- Four of these hold a battery and its tray, 23 kg together, above the floor plate of a small indoor vehicle. 800 a year.
- Below: a 10 mm steel plate with an M6 thread right through. Its underside runs close over the floor, so nothing may stand out there.
- Above: the tray, 6 mm thick, with its underside 119 mm over the plate. An M6 x 16 countersunk screw comes down through it.
- Room: 18 mm all round the axis, and a spanner can reach in from above.
- Load on each: 57 N down, and the same sideways if the vehicle runs into something.

The post has to screw into one plate and take a screw from another, so it is a spacer with an M6 stud below and an M6 thread above. I turn it from 17 mm hexagon bar: the flats are there for the spanner, and nothing needs milling. Free-cutting steel suits a piece that is all turning and threading, and zinc plating keeps rust off.

The body is 119 mm long. The stud is 10 mm, the plate's own thickness, so it ends flush below. A relief, 4.6 mm across and 2 mm long, lets the die run out, so that the shoulder seats flat.

That shoulder takes the knock. 57 N at 119 mm is 6.8 N m; with some 4 kN of tension in the stud, the shoulder starts to gape at 9 N m: 4 kN times 2.3 mm, the section modulus of its face over its area. So it stays shut, with a third in hand. To tip right over a flat, 8.5 mm from the axis, the post would need 34 N m. The top thread is 12 mm deep, for the 10 mm of screw that reaches through the tray.

The model, in CadQuery:

```python
"""Tray post."""

import math

import cadquery as cq

BASE_Z = 28
RIB_T = 10
FLOOR = BASE_Z + RIB_T
PITCH = {3: 0.5, 4: 0.7, 5: 0.8, 6: 1, 8: 1.25, 10: 1.5}
POST_AF = 17
POST_STUD = RIB_T
POST_TAP = 12
TRAY_Z = 157


def tapped(body, z, d, depth):
    """Blind threads; the tap drill goes three pitches deeper."""
    core, deep = d - PITCH[d], depth + 3 * PITCH[d]
    tool = (
        cq.Workplane("XZ", origin=(0, 0, z))
        .polyline([
            (0, 0),
            (d / 2, 0),
            (d / 2, -depth),
            (core / 2, -depth),
            (core / 2, -deep),
            (0, -deep - 0.3 * core),
        ])
        .close()
        .revolve(360, (0, 0), (0, 1))
    )
    return body.cut(tool)


def post(length, stud):
    """The turned stud, with a relief at the shoulder."""
    pillar = (
        cq.Workplane("XY")
        .polygon(6, POST_AF / math.cos(math.pi / 6))
        .extrude(length)
        .union(cq.Workplane("XY").circle(4.6 / 2).extrude(-2))
        .union(cq.Workplane("XY").workplane(offset=-stud).circle(6 / 2).extrude(stud - 2))
        .faces("<Z")
        .edges()
        .chamfer(0.7)
    )
    return tapped(pillar, length, 6, POST_TAP)


TRAY_POST = (TRAY_Z - FLOOR, POST_STUD)

result = post(*TRAY_POST)
```
